This part carries a toy steam engine on a table or a layout board, within 230 x 145 mm, and must bear a hand that leans on the engine with 100 N. Measured in mm from the middle of its top face, the board's screws need 7 mm holes at (±94, ±53); 2.5 mm rivets, with heads 1.5 mm high on the underside, hold two brackets at (-41, -28.5), (-23.5, -28.5), (57.5, -33) and (57.5, -25.5); and a firebox stands on it with four tabs, 8 mm wide and 0.8 mm thick, centred at x = -69 and 27, whose outer faces lie at y = 0.25 and 57.75 and which are folded inward underneath. Hot water, oil and spirit drip on it, and 1,000 are needed a year without press tools.

Rivet heads and folded tabs need room underneath, so a flat plate will not do. I fold the base from 1 mm DC01 sheet: a 201 x 121 mm flat, 6 mm high, with four skirts bent down 65 degrees. Below the sheet and a rivet head 3.5 mm stays free, and the skirts stiffen the edge. Over the skirts it measures about 209 x 129 mm.

Laser and press brake need no special tooling. The bends have a 1 mm inside radius, and the skirts meet in mitres with a small gap, so that they do not collide when folded. The board holes end at least 3 mm short of the flat's edge, clear of the bends.

The rivet holes are 2.7 mm. The tab slots are 8.6 x 1.9 mm: 0.3 mm of play outside the tab, and 0.8 mm inside it for its bend. Red paint, 30 µm thick, keeps off rust.

CAD program (OpenSCAD, mm):

```openscad
// Base; z runs from the table under the skirts, so the top face lies at z = 6.

$fn = 96;
eps = 0.01;

SHEET = 0.8;
// length and width of the flat top
BASE_L = 201;
BASE_W = 121;
BASE_H = 6;
SKIRT_ANGLE = 65;
BASE_T = 1;  // bears a hand that leans on the engine
MITRE_GAP = 0.15;  // the mitres open into a small corner relief
SKIRT_L = (BASE_H - BASE_T * (2 - cos(SKIRT_ANGLE))) / sin(SKIRT_ANGLE);
SKIRTS = [[0, BASE_W, BASE_L], [90, BASE_L, BASE_W], [180, BASE_W, BASE_L], [270, BASE_L, BASE_W]];  // turn, length, across
FIXING_D = 7;
FIXING_X = 188;
FIXING_Y = 106;
FIRE_X0 = -83;
FIRE_X1 = 41;
FIRE_W = 57.5;
TAB_W = 8;
TAB_PITCH = 96;
CUT_PLAY = 0.3;
FIRE_X = (FIRE_X0 + FIRE_X1) / 2;
INNER_W = FIRE_W - 2 * SHEET;
BOILER_Y = 29;
PIVOT_X = -27;
FACE_Y = -43;
CENTRES = 85;
RISE = 6;
SHAFT_X = PIVOT_X + CENTRES * cos(RISE);
BLOCK_T = 6.5;
FOOT_RIVETS = [[-14, 8], [3.5, 8]];
BEARING_Y = -40.5;
BEARING_RIVETS = [[0, 7.5], [0, 15]];
RIVETS = concat(
    [for (p = FOOT_RIVETS) [PIVOT_X, FACE_Y + BLOCK_T] + p],
    [for (p = BEARING_RIVETS) [SHAFT_X, BEARING_Y] + p]
);
RIVET_HOLE = 2.7;

// The flat of one skirt, which widens downward to meet its neighbours in a mitre.
module skirt_outline(length) {
    top = length / 2 + BASE_T * sin(SKIRT_ANGLE) - MITRE_GAP;
    foot = top + SKIRT_L * cos(SKIRT_ANGLE);
    polygon([[-top, 0], [-foot, -SKIRT_L], [foot, -SKIRT_L], [top, 0]]);
}

// One face of the bend, run on by eps into the top and into the skirt.
function bend_arc(r) = let (steps = ceil($fn * SKIRT_ANGLE / 360)) concat(
    [[-eps, r]],
    [for (i = [0 : steps]) let (a = SKIRT_ANGLE * i / steps) r * [sin(a), cos(a)]],
    [r * [sin(SKIRT_ANGLE), cos(SKIRT_ANGLE)] + eps * [cos(SKIRT_ANGLE), -sin(SKIRT_ANGLE)]]
);

module bend(length) {
    inner = bend_arc(BASE_T);
    outer = bend_arc(2 * BASE_T);
    rotate([90, 0, 0])
        linear_extrude(length, center = true)
            polygon(concat(outer, [for (i = [len(inner) - 1 : -1 : 0]) inner[i]]));
}

module skirt(length) {
    rotate([0, SKIRT_ANGLE, 0])
        translate([0, 0, BASE_T])
            rotate(90)
                linear_extrude(BASE_T)
                    skirt_outline(length);
}

module base_top() {
    translate([0, 0, BASE_H - BASE_T])
        linear_extrude(BASE_T)
            difference() {
                square([BASE_L, BASE_W], center = true);
                for (i = [-1, 1], j = [-1, 1])
                    translate([i * FIXING_X / 2, j * FIXING_Y / 2])
                        circle(d = FIXING_D);
                for (p = RIVETS)
                    translate(p)
                        circle(d = RIVET_HOLE);
                for (i = [-1, 1], j = [-1, 1])
                    translate([FIRE_X + i * TAB_PITCH / 2, BOILER_Y + j * (INNER_W + CUT_PLAY) / 2])
                        square([TAB_W + 2 * CUT_PLAY, 2 * SHEET + CUT_PLAY], center = true);
            }
}

module base() {
    union() {
        base_top();
        for (s = SKIRTS) {
            turn = s[0];
            length = s[1];
            across = s[2];
            rotate(turn)
                translate([across / 2, 0, BASE_H - 2 * BASE_T]) {
                    bend(length);
                    skirt(length);
                }
        }
    }
}

base();
```
